Where the lead leaves our servo we need a seal against dust that also keeps the wires from bending sharply at the wall. The lead is a flat ribbon of three cores, each 1.3 mm across.

The case wall is 1.1 mm thick and has a notch 6 mm wide and 3 mm high, open at the bottom. The part is pushed in there with the ribbon already through it, and then a flat-edged cover closes the notch from below. Inside the wall there is 1.5 mm before the circuit board, in a pocket 9.3 mm wide. Outside, the servo is fed through a chassis opening lead first, so whatever stands out has to bend. One per servo, 100,000 a year, -10 to 50 °C.

Everything asked here, sealing, bending and gripping, calls for something soft, so it is moulded in TPE.

The neck fills the notch's 6 mm width but is 3.4 mm high for a 3 mm notch. Closing the cover squeezes it by 0.4 mm. With the 1.3 mm slot taken off, 2.1 mm of rubber takes that up, about 19%, and it closes onto the ribbon.

The slot is 3.9 x 1.3 mm, the size of the three cores side by side. The neck is 1.2 mm long, 0.1 mm more than the wall.

A flange on each side stands 0.7 mm past the notch all round and keeps the part from being pulled out or pushed in. Each is 1 mm thick, so the inner one stays off the board. Outside, a tapering snout 4.5 mm long spreads the ribbon's bend and folds when the servo goes through the chassis.

The model, in build123d:

```python
"""Grommet."""

from build123d import *

WALL = 1.1
SHUT_OFF = 3
LIP_PLAY = 0.1
STEP_R = 0.5
CORE_D = 1.3
GROMMET_W, GROMMET_H, GROMMET_FLANGE, GROMMET_FLANGE_T, GROMMET_SNOUT = 6, 3, 0.7, 1, 4.5
GROMMET_SNOUT_W, GROMMET_SNOUT_H, GROMMET_SNOUT_R = 6.4, 3.4, 1.2
GROMMET_SQUEEZE = 0.4  # the bottom cover presses its neck onto the ribbon, 19% of the rubber

flange_w, flange_h = GROMMET_W + 2 * GROMMET_FLANGE, GROMMET_H + 2 * GROMMET_FLANGE
with BuildPart() as grommet:
    with BuildSketch(Plane.YZ):
        Rectangle(GROMMET_W, GROMMET_H + GROMMET_SQUEEZE)
    extrude(amount=WALL + LIP_PLAY)
    with BuildSketch(Plane.YZ.offset(-GROMMET_FLANGE_T), Plane.YZ.offset(WALL + LIP_PLAY)):
        RectangleRounded(flange_w, flange_h, STEP_R)
    extrude(amount=GROMMET_FLANGE_T)
    with BuildSketch(Plane.YZ.offset(WALL + LIP_PLAY + GROMMET_FLANGE_T)):
        RectangleRounded(GROMMET_SNOUT_W, GROMMET_SNOUT_H, GROMMET_SNOUT_R)
    extrude(amount=GROMMET_SNOUT, taper=SHUT_OFF)
    with BuildSketch(Plane.YZ):
        SlotOverall(3 * CORE_D, CORE_D)
    extrude(amount=2 * GROMMET_SNOUT, both=True, mode=Mode.SUBTRACT)

result = grommet.part
```
